In the elbow of a robot arm this piece holds a motor's stator and one bearing of its rotor, true enough for an air gap of 0.5 mm. Its datum is the outer face of a gear ring that sits in a 70 mm bore and is held by twelve M3 cap screws on a 62 mm circle; gear parts up to 51 mm across turn flush with that face. Outward from there come a 10 x 15 x 4 mm bearing at 0.6 mm, the stator at 7 mm (50 mm across, 14 mm long, with windings 46.5 mm across standing out 4 mm at each end), a 51 mm lid with a 1.2 mm rim, and the end of the room at 30 mm. The motor gives 1.3 N m at its peak and must shed heat; 250 a year.

Stator and bearing must share one axis, so both seats are in one turned piece. 6061-T6 is light and leads the motor's heat to the housing.

A flange, 69.95 mm across and 3 mm thick, centres the cup in the bore. The gear ring's own twelve screws pass through it, so the cup needs no others. The wall round the stator is 1.5 mm thick, which leaves the screw heads 1.7 mm of room.

The floor is set back 0.6 mm from the turning gear parts. Its middle holds the bearing in a 14.99 mm press seat with a lip behind it. The stator is bonded in a 50.05 mm bore against a shoulder at 7 mm, and a turned recess below gives its winding at least 0.5 mm of air. At the mouth, at 26.5 mm, a step 1.2 mm deep takes the lid.

The model, in FreeCAD:

```python
"""Joint motor cup. The gear ring's outer face lies on z = 45.8, and z points outward from it."""

import math
import FreeCAD as App
import Part
from FreeCAD import Vector

ROTOR_SEAT = 14.99

# Sizes of a strain wave joint along its axis; z = 0 is the outer side of its output bearings
bearing = (50, 65, 7)  # bore, outside, width
rows = 2  # two ball bearings, or one of crossed rollers
spline = (70, 7.5, 50.8, 21.3)  # the gear ring: outside, width, pitch diameter, length of the flexspline up to it
spline_bolts = (62, 12, 3)  # circle, count, thread
motor = (50, 35, 14, 4)  # outside, air gap diameter, stack, end winding

CUP_FLANGE = 3
LID_RIM = 1.2
CLEARANCE_D = 3.4

span = rows * bearing[2]
hub_top = span + 3
seat = hub_top + spline[3]
top = seat + spline[1]
stack = top + CUP_FLANGE + motor[3]
cup_top = stack + motor[2] + motor[3] + 1.5


def polar(radius, angle):
    return radius * math.cos(math.radians(angle)), radius * math.sin(math.radians(angle))


def circle_of(diameter, count, start=0):
    return [polar(diameter / 2, start + 360 * k / count) for k in range(count)]


def turned(*profile):
    """Revolves a profile of (diameter, z)."""
    points = [Vector(d / 2, 0, z) for d, z in profile]
    face = Part.Face(Part.makePolygon(points + points[:1]))
    return face.revolve(Vector(0, 0, 0), Vector(0, 0, 1), 360)


def bolt_circle(bolts):
    return circle_of(bolts[0], bolts[1], 180 / bolts[1])


stator, flange = motor[0] + 0.05, spline[0] - 0.05
cup = turned((15.6, top + 0.6), (spline[2] + 2, top + 0.6), (spline[2] + 2, top), (flange, top), (flange, top + CUP_FLANGE), (motor[0] + 3, top + CUP_FLANGE),
             (motor[0] + 3, cup_top), (stator + 1, cup_top), (stator + 1, cup_top - LID_RIM), (stator, cup_top - LID_RIM),
             (stator, stack), (stator - 2.5, stack), (stator - 2.5, top + 2.4), (18, top + 2.4),
             (18, top + 5.2), (13.4, top + 5.2), (13.4, top + 4.6), (ROTOR_SEAT, top + 4.6), (ROTOR_SEAT, top + 0.9))
holes = [Part.makeCylinder(CLEARANCE_D / 2, CUP_FLANGE + 2, Vector(x, y, top - 1)) for x, y in bolt_circle(spline_bolts)]

result = cup.cut(holes)
Part.show(result)
```
